- Carries a rubber-like buffer that ends the forward travel of a router's gantry.
- Datum: rear face of a 16 mm aluminium plate, with an M8 thread right through it.
- Beside the thread, a screw support's flange, 10 thick, has its straight edge 9 mm from the thread's axis.
- Buffer: 15 across, 15 high, with an M4 stud 10 long. It is squeezed by about 5.
- One lower edge of the gantry runs 38 mm ahead of the face that meets the buffer. It must not reach the flange.
- Load: 1,240 N when the motor stalls against the stop.
- Yearly: 40 pieces.

Length comes first. Post and buffer together must hold the gantry's lower edge off the flange: 40 + 15 − 38 = 17 mm from the plate, which is 7 mm short of the flange. After a 5 mm squeeze, 2 mm is left.

The post is turned from hexagon bar in free-cutting steel, so the spanner flats come with the bar. At 15 mm across flats its corners reach 8.7 mm from the axis and clear the flange at any angle. A 16 mm bar would reach 9.2 and touch.

The M8 stud is 14 long, so it stays inside the plate. A relief 2 mm wide behind the thread lets the shoulder seat flat, and the shoulder takes the push at under 10 MPa. The far end has a blind M4 thread, 12 deep, for the buffer. The post is blackened.

The part in FreeCAD (millimetres):

```python
"""X stop post."""

import math

import FreeCAD as App
import Part
from FreeCAD import Vector

PITCH = {3: 0.5, 4: 0.7, 5: 0.8, 6: 1, 8: 1.25, 10: 1.5, 12: 1.75}
POST_FLATS, POST_RELIEF_W, POST_CHAMFER = 15, 2, 0.7  # the hexagon clears the FK12 flange at any angle
X_POST = (40, 8, 14)  # length, m, stud


def blind(m, thread, height):
    """Blind thread, drilled three pitches deeper."""
    d = round(m - PITCH[m] + 0.01, 1)
    depth = thread + 3 * PITCH[m]
    drilled = Part.makeCylinder(d / 2, depth, Vector(0, 0, height - depth))
    # Threads are plain, at their major diameter.
    tapped = Part.makeCylinder(m / 2, thread, Vector(0, 0, height - thread))
    return drilled.fuse(tapped)


def post_relief(m):
    """Diameter of the relief behind a post's thread."""
    return round(m - 1.4 * PITCH[m], 1)


def stop_post(length, m, stud):
    r, neck = m / 2, post_relief(m) / 2
    corner = POST_FLATS / 2 / math.cos(math.radians(30))
    points = [Vector(corner * math.cos(math.radians(60 * i)), corner * math.sin(math.radians(60 * i)), 0) for i in range(6)]
    post = Part.Face(Part.makePolygon(points + points[:1])).extrude(Vector(0, 0, length))
    relief = Part.makeCylinder(neck, POST_RELIEF_W, Vector(0, 0, -POST_RELIEF_W))
    thread = Part.makeCylinder(r, stud - POST_CHAMFER - POST_RELIEF_W, Vector(0, 0, POST_CHAMFER - stud))
    tip = Part.makeCone(r - POST_CHAMFER, r, POST_CHAMFER, Vector(0, 0, -stud))
    post = post.multiFuse([relief, thread, tip])
    return post.cut(blind(4, 12, length)).removeSplitter()


result = stop_post(*X_POST)
Part.show(result)
```
